Foot for the mast that carries a drone's compass. Heights are from the top of the 2 mm hub plate it stands on.

- Plate: two M2.5 screws come up from below, 23 mm apart, one either side of the mast's axis. Their threads reach 3.4 mm above the plate.
- Mast: an 8 mm tube whose lower end stands at 14 mm. A 2 x 10 mm pin crosses it at 19 mm, parallel to the line of the screws, and fixes its direction. Mast and pin are both glued in.
- Canopy: its inner face lies at 27 mm and its wall is 1.5 mm thick. A slot 12 mm wide slides past the foot as the canopy goes on, and the canopy should find support here.

The mast and its load weigh about 42 g; a 3 g landing tips the foot with 0.15 N m. The foot itself must not be magnetic. 3,000 a year.

The canopy's slot shapes this piece. Above 27 mm the neck may be only 11 mm across, to leave 0.5 mm on each side. Below, the body widens to 15 mm, and that shoulder supports the canopy from inside.

With an 8.1 mm seat for the mast, the neck's wall is 1.45 mm. Aluminium 6061-T6 keeps it stiff, takes threads directly and does not disturb a compass. The body is turned and bored; the feet are then milled.

The seat runs from the top at 34 mm down to a floor at 14 mm, so the mast is held over 20 mm. A 6 mm bore continues below. The pin gets a 2.05 mm hole at 19 mm.

Four feet spread to 30 mm against tipping. They are 3.5 mm thick, so the screws end just inside them. Only the two in line with the pin are tapped; the other two are plain supports. Four tapped feet would let the foot be screwed down a quarter turn out, with the pin across the line of the screws and the compass 90 degrees off.

The model, in CadQuery:

```python
"""Mast base."""

import math
import cadquery as cq

M25 = 2.5
CANOPY_WALL = 1.5
NOTCH_Z = 28.5
MAST_L = 95
MAST_BORE = 6
MAST_SEAT = 8.1
FOOT_D, FOOT_T, FOOT_W, FOOT_PITCH = 30, 3.5, 7, 23
CONE_D, NECK_D, NECK_H, MAST_FOOT = (17, 15), 11, 34, 14
MAST_PIN_HOLE = 2.05
MAST_PINS = (5, MAST_L - 5)

MAST_BASE_SECTION = [(CONE_D[0] / 2, FOOT_T), (CONE_D[1] / 2, NOTCH_Z - CANOPY_WALL), (NECK_D / 2, NOTCH_Z - CANOPY_WALL), (NECK_D / 2, NECK_H - 0.5), (NECK_D / 2 - 0.5, NECK_H)]

foot = cq.Workplane("XY").circle(CONE_D[0] / 2 + 0.5).extrude(FOOT_T)
for angle in (0, 90):
    foot = foot.union(cq.Workplane("XY").slot2D(FOOT_D, FOOT_W, angle).extrude(FOOT_T))
foot = (
    foot.edges("|Z")
    .filter(lambda e: math.hypot(e.Center().x, e.Center().y) < CONE_D[0] / 2 + 1)
    .fillet(3.3)
)

mast_socket = (
    cq.Workplane("XZ")
    .polyline([(0, FOOT_T), *MAST_BASE_SECTION, (0, NECK_H)])
    .close()
    .revolve(360, (0, 0, 0), (0, 1, 0))
)

pin_hole = (
    cq.Workplane("XZ", origin=(0, 0, MAST_FOOT + MAST_PINS[0]))
    .circle(MAST_PIN_HOLE / 2)
    .extrude(CONE_D[0], both=True)
)

base = (
    foot.union(mast_socket)
    .faces(">Z")
    .workplane(origin=(0, 0, NECK_H))
    .cboreHole(MAST_BORE, MAST_SEAT, NECK_H - MAST_FOOT)
    .faces("<Z")
    .workplane(origin=(0, 0, 0))
    .pushPoints([(0, FOOT_PITCH / 2), (0, -FOOT_PITCH / 2)])  # only in line with the pin, so that the foot can't be screwed down a quarter turn out
    .hole(M25)
    .cut(pin_hole)
)

result = base
```
